This member carries half the bending of a cargo biplane's upper wing, on the starboard side. Distances are along the wing from the aircraft's centreline.

- It runs from 610 to 5,984 mm. The skins leave about 218 mm of height, the same all along, and butt over it.
- A 30 mm root plate lies against its front face out to 1,612 mm. It is 182 mm deep as far as about 825 mm, and tapers from there to 60 mm at its end. Close-tolerance 16 mm bolts join them at 665, 715, 765, 1,480, 1,530 and 1,580, at mid-height.
- A splice plate joins the outer spar: M12 bolts at 5,820 and 5,950, 45 mm above and below the middle.
- Fuel stands against its rear face from 1,040 to 5,655 mm.
- Worst bending at 3.4 g: 46 kN m at 1,612 mm, and 71 kN on the outer bolt group.
- Six a year.

A constant height over 5.4 m calls for an extrusion: one section, sawn to length and drilled. The bending calls for 7075-T6.

The section is an I with caps 80 mm wide and 8 thick and a 4 mm web. With the upper cap's crown, its second moment is about 17.5 million mm⁴ and its lower face lies 111.6 mm from the neutral axis, so 46 kN m gives 46 × 10⁶ × 111.6/(17.5 × 10⁶) = 293 MPa, against a yield of about 500. The caps' outer faces follow the slope of the skins, and two skins can butt on their width. The lower skin is flat there, so its glue line is even. The upper one is curved to a radius of 839 mm, and on a flat cap the glue would be 0.06 mm thick at the edges but 1.0 mm at the middle, 80²/(8 × 839) = 0.95 mm more. So the upper cap's face is crowned to that radius: the cap is 9.0 mm thick at its middle, and its glue line is even too. Between the caps there is room for the root plate.

The outer group's 71 kN is 24 kN a bolt, or 370 MPa of bearing in the web. The root holes are 16.05 mm, so that all three bolts share it.

There are no lightening holes, because the web is also the tank's wall. The only holes are the six for the root and four for the splice. Three of the root holes, at 1,480, 1,530 and 1,580 mm, open into the fuel, and the 0.05 mm of play round their bolts would let it out. So those bolts are set wet with tank sealant, and their heads, which lie on the fuel side, are covered with it. It is renewed whenever the wing comes off.

The model, in build123d:

```python
"""Upper front spar inner right.

The aircraft's centreline is at y = 0, and distances along this wing run toward -y; x is forward and z up.
"""

import math
from collections import namedtuple
from functools import cache
from build123d import *

SKIN = 1.2
LIGHT, MEDIUM, HEAVY = 1.5, 2.5, 4  # gauges of ribs, frames and brackets
BEND = 1.5  # inside radius of a flange, in thicknesses
BOND = 0.06  # glue line
RIVET_HOLE = 5.1
CLEAR = {3: 3.4, 5: 5.5, 6: 6.6, 8: 9, 10: 10.5, 12: 12.5, 14: 14.5, 16: 16.5, 20: 20.5}
FRAMES = (
    (1400, HEAVY, 1, 64), (850, LIGHT, 1, 26), (300, HEAVY, 1, 32), (0, HEAVY, 1, 80), (-310, HEAVY, 1, 32),
    (-650, LIGHT, -1, 26), (-990, HEAVY, -1, 32), (-1450, MEDIUM, -1, 26), (-1920, MEDIUM, -1, 26), (-2390, LIGHT, -1, 26),
    (-2860, MEDIUM, -1, 26), (-3300, LIGHT, -1, 26), (-3740, MEDIUM, -1, 58), (-4260, LIGHT, -1, 26), (-4780, LIGHT, -1, 26),
    (-5300, LIGHT, -1, 26), (-5950, HEAVY, -1, 32), (-6600, HEAVY, 1, 32), (-7100, HEAVY, -1, 58),
)
FRAME_X = {number: row[0] for number, row in enumerate(FRAMES, 1)}
FRONT_SPAR_FRAME = 5
REAR_SPAR_FRAME = 7
SECTION = ((1130, 146), (1130, 0), (190, 0), (80, 12), (18, 31), (-4, 63), (28, 112), (90, 155), (190, 196), (340, 226), (560, 230), (820, 207), (1080, 165), (1260, 123))
COVE_RADIUS = 12
Wing = namedtuple("Wing", "name x z scale incidence root tip ribs nose_ribs root_bolts")
UPPER = Wing("Upper", 0, 1843, 1, 5, 610, 8145, (*range(1145, 4700, 505), 5170, 5690, 6195, 6700, 7060, 7710), tuple(range(1650, 7800, 1010)), ((665, 715, 765), (1480, 1530, 1580)))
SPAR_WEB, SPAR_CAPS = 4, {"inner": (80, 8), "outer": (60, 6), "whole": (60, 6)}  # of the upper wing's two lengths, and the lower wing's one
BEAM_GAUGE = 30
ROOT_HOLE = 16.05  # where they open into the tank, the bolts are set wet with sealant
SPLICE = 5985
SPLICE_BOLTS = tuple((u, v) for u in (-165, -35, 35, 165) for v in (-45, 45))
SPLICE_BOLT = 12
FILLER_FLAT = (10, 110)
Surface = namedtuple("Surface", "name wing chord elements stations hinge horn anchor tube driven travel")
AILERON = Surface("Aileron", UPPER, 410, ((-1270, 18, 3),), (4940, 5730, 6520, 7310, 8100), (-1310, -45), (-1235, 75), None, 40, (3,), (-25, 15))
CHEEK_GAP = 60
NARROW_GAP = 8.6
CHEEK_FOOT = 22
CHEEK_RIVETS = {"Upper flap": (-1096, -870, -760, -729), "Lower flap drive": (-871, -700, -512, -484), "Lower flap": (-871, -844, -750), "Aileron": (-1098, -1066, -1034), "Actuator": (-21, 21)}
AILERON_SERVO = dict(z=26, reach=615, way=60)  # its trunnion on the front spar, its rod, and the height at which that leaves the wing
SERVO_LEAD = 110
UP = Vector(0, 0, 1)


def sin(degrees):
    return math.sin(math.radians(degrees))


def cos(degrees):
    return math.cos(math.radians(degrees))


def between(pair, part):
    return pair[0] + (pair[1] - pair[0]) * part


def turn_of(into, out):
    return math.atan2(into.cross(out).Z, into.dot(out))


@cache
def legs(line):
    """The straights and arcs of a line, as (start, end, centre)."""
    points = [Vector(corner[:2]) for corner in line]
    start, found = points[0], []
    for a, b, c, corner in zip(points, points[1:], points[2:], line[1:]):
        into, out, radius = (b - a).normalized(), (c - b).normalized(), sum(corner[2:])
        turn = turn_of(into, out)
        reach = radius * abs(math.tan(turn / 2))
        found.append((start, b - into * reach, None))
        start = b + out * reach
        found.append((b - into * reach, start, b - into * reach + UP.cross(into) * math.copysign(radius, turn)))
    return [leg for leg in (*found, (start, points[-1], None)) if (leg[1] - leg[0]).length > 1e-4]


@cache
def beside(line, distance):
    """The same line, so far to its left."""
    points = [Vector(corner[:2]) for corner in line]
    ways = [(b - a).normalized() for a, b in zip(points, points[1:])]
    moved = []
    for corner, point, into, out in zip(line, points, ways[:1] + ways, ways + ways[-1:]):
        point += UP.cross(into + out) * (distance / (1 + into.dot(out)))
        radius = sum(corner[2:])
        moved.append((point.X, point.Y, radius and radius - distance * math.copysign(1, turn_of(into, out))))
    return tuple(moved)


@cache
def level(line, u):
    """The height at u of a line that runs toward +u."""
    start, end, centre = next((leg for leg in legs(line) if u <= leg[1].X), legs(line)[-1])
    if centre is None:
        return between((start.Y, end.Y), (u - start.X) / (end.X - start.X))
    return centre.Y + math.copysign(math.sqrt((start - centre).length ** 2 - (u - centre.X) ** 2), start.Y - centre.Y)


def stretch(line, first, last):
    """The part of a line between two values of u."""
    corners = [(first, level(line, first))]
    for start, end, centre in legs(line):
        if centre is not None and start.X < last and end.X > first:
            a, b = (Vector(u, level(line, u)) - centre for u in (max(start.X, first), min(end.X, last)))
            corner = centre + (a + b) / (1 + a.dot(b) / a.length**2)
            corners.append((corner.X, corner.Y, a.length))
    return (*corners, (last, level(line, last)))


def faired(points, flats=()):
    """Each corner gets the largest whole radius that leaves a short flat between the bends. flats: (corner, length) for a longer one after it."""
    spots, corners, flats = [Vector(point) for point in points], [], dict(flats)
    for k, (point, a, b, c) in enumerate(zip(points[1:], spots, spots[1:], spots[2:])):
        reach = min((b - a).length - flats.get(k, 2), (c - b).length - flats.get(k + 1, 2)) / 2
        corners.append((*point, math.floor(reach / abs(math.tan(turn_of(b - a, c - b) / 2)))))
    return (points[0], *corners, points[-1])


def pitched(line, angle):
    return tuple((u * cos(angle) - v * sin(angle), u * sin(angle) + v * cos(angle), *radius) for u, v, *radius in line)


def outline(corners):
    """The sketch inside a closed row of corners."""
    ring = (corners[-1], *corners, corners[0])
    pieces = legs(tuple(ring))
    first = 1 if (pieces[0][0] - Vector(ring[0][:2])).length < 1e-6 and pieces[0][2] is None else 0
    with BuildSketch() as sketch:
        with BuildLine():
            for k, (start, end, centre) in enumerate(pieces[first:], first):
                if centre is not None:
                    ThreePointArc(start, centre + ((start + end) / 2 - centre).normalized() * (start - centre).length, end)
                else:
                    Line(start, pieces[first][0] if k == len(pieces) - 1 else end)
        make_face()
    return sketch.sketch


def around(centre, size):
    return centre - size / 2, centre + size / 2


@cache
def disc(diameter, at=(0, 0), other=None):
    with BuildSketch() as sketch:
        with Locations(at):
            Ellipse(diameter / 2, other / 2) if other else Circle(diameter / 2)
    return sketch.sketch


def spot(at, way):
    """A place whose z looks along a way."""
    return Plane(at, z_dir=way).location


def across(y):
    """The plane of x and z at a place along the span; it looks toward -y."""
    return Plane.XZ.offset(-y)


def setback(gauge):
    """From a web's edge to the outer face of its flange."""
    return gauge * (1 + BEND)


def profile(section, span, holes=(), windows=(), depth=20):
    """A length of one section along y, less holes (place, diameter) and windows (placed sketches)."""
    with BuildPart() as length:
        extrude(across(span[0]) * section, amount=span[1] - span[0], dir=(0, 1, 0))
        if cuts := [place * disc(diameter) for place, diameter in holes] + list(windows):
            extrude([face for cut in cuts for face in cut.faces()], amount=depth / 2, both=True, mode=Mode.SUBTRACT)
    return length.part


def underside(wing):
    """The frame of the flat underside, in the wing's own."""
    return Rot(0, -wing.incidence, 0)


@cache
def wing_line(wing):
    """The outside of a wing: down the cove, forward, round the nose and back along the top."""
    line = faired(tuple((-behind * wing.scale, height * wing.scale) for behind, height in SECTION), [FILLER_FLAT] * (wing is UPPER))
    return pitched((line[0], (*line[1][:2], COVE_RADIUS), *line[2:]), wing.incidence)


@cache
def wing_room(wing, x):
    """Bottom and top of the room inside the skins."""
    line = beside(wing_line(wing), SKIN + BOND)
    return level((line[1][:2], *line[2:5], line[5][:2]), x), level((*line[:5:-1], line[5][:2]), x)


def spar_x(wing, rear):
    """The middle of a spar's web: a beam lies between it and its frame."""
    reach = BEAM_GAUGE + SPAR_WEB / 2
    return (FRAME_X[REAR_SPAR_FRAME] + reach if rear else FRAME_X[FRONT_SPAR_FRAME] - reach) - wing.x


def spar_middle(wing, rear):
    return sum(wing_room(wing, spar_x(wing, rear))) / 2


def cheek_rivets(name):
    """Under the feet of a pair of cheeks, in the frame of the face that they stand on; they look down."""
    y = (NARROW_GAP if name == "Aileron" else CHEEK_GAP) / 2 + setback(HEAVY) + CHEEK_FOOT / 2
    return [Pos(x, side * y, -HEAVY) * Rot(180, 0, 0) for x in CHEEK_RIVETS[name] for side in (1, -1)]


def servo_anchor():
    """Where an aileron servo's cheeks stand on the front spar, in the wing's frame."""
    return Pos(spar_x(UPPER, False) - SPAR_WEB / 2, AILERON.stations[AILERON.driven[0]], AILERON_SERVO["z"]) * Rot(0, 90, 0)


def aileron_rod_way(x):
    """The middle of the slot for the aileron's push rod, in the wing's frame."""
    return underside(UPPER) * Pos(x, AILERON.stations[AILERON.driven[0]], AILERON_SERVO["way"]) * Rot(0, 90, 0)


def spar_section(wing, rear, part):
    """An I whose caps follow the skins."""
    x, (width, cap), corners = spar_x(wing, rear), SPAR_CAPS[part], []
    for upper, way in ((0, 1), (1, -1)):
        face = lambda u: between([wing_room(wing, edge)[upper] for edge in around(x, width)], (u - x) / width + 0.5)
        row = ((-SPAR_WEB / 2, cap, 3), (-width / 2, cap, 1), (-width / 2, 0, 0), (width / 2, 0, 0), (width / 2, cap, 1), (SPAR_WEB / 2, cap, 3))
        corners += [(x + way * u, face(x + way * u) + way * depth, radius) for u, depth, radius in row]
    line = beside(wing_line(wing), SKIN + BOND)
    corners[8:10] = stretch((*line[:5:-1], line[5][:2]), *around(x, width))[::-1]  # the upper face is crowned to its skin's curve
    return outline(corners)


def spar_holes(wing, rear, part):
    """(span, height, diameter) in a spar's web."""
    middle = spar_middle(wing, rear)
    holes = [(span, middle, ROOT_HOLE) for cluster in wing.root_bolts for span in cluster if part != "outer"]
    holes += [(SPLICE + u, middle + v, CLEAR[SPLICE_BOLT]) for u, v in SPLICE_BOLTS if part == ("inner" if u < 0 else "outer")]
    if part == "outer" and rear:
        way = aileron_rod_way(spar_x(wing, rear)).position
        holes += [(way.Y, way.Z, 64), (way.Y - SERVO_LEAD, way.Z, 16)]
    if part == "outer" and not rear:
        holes += [(*tuple((servo_anchor() * place).position)[1:], RIVET_HOLE) for place in cheek_rivets("Actuator")]
    return holes


def spar_span(wing, part):
    return {"inner": (wing.root, SPLICE - 0.5), "outer": (SPLICE + 0.5, wing.tip), "whole": (wing.root, wing.tip)}[part]


def spar(wing, rear, part):
    holes = [(spot((spar_x(wing, rear), span, z), (1, 0, 0)), diameter) for span, z, diameter in spar_holes(wing, rear, part)]
    return profile(spar_section(wing, rear, part), spar_span(wing, part), holes)


@cache
def make_upper_front_spar_inner_left():
    return spar(UPPER, False, "inner")


port = make_upper_front_spar_inner_left()

with BuildPart() as twin:
    mirror(port, about=Plane.XZ)

result = twin.part
```
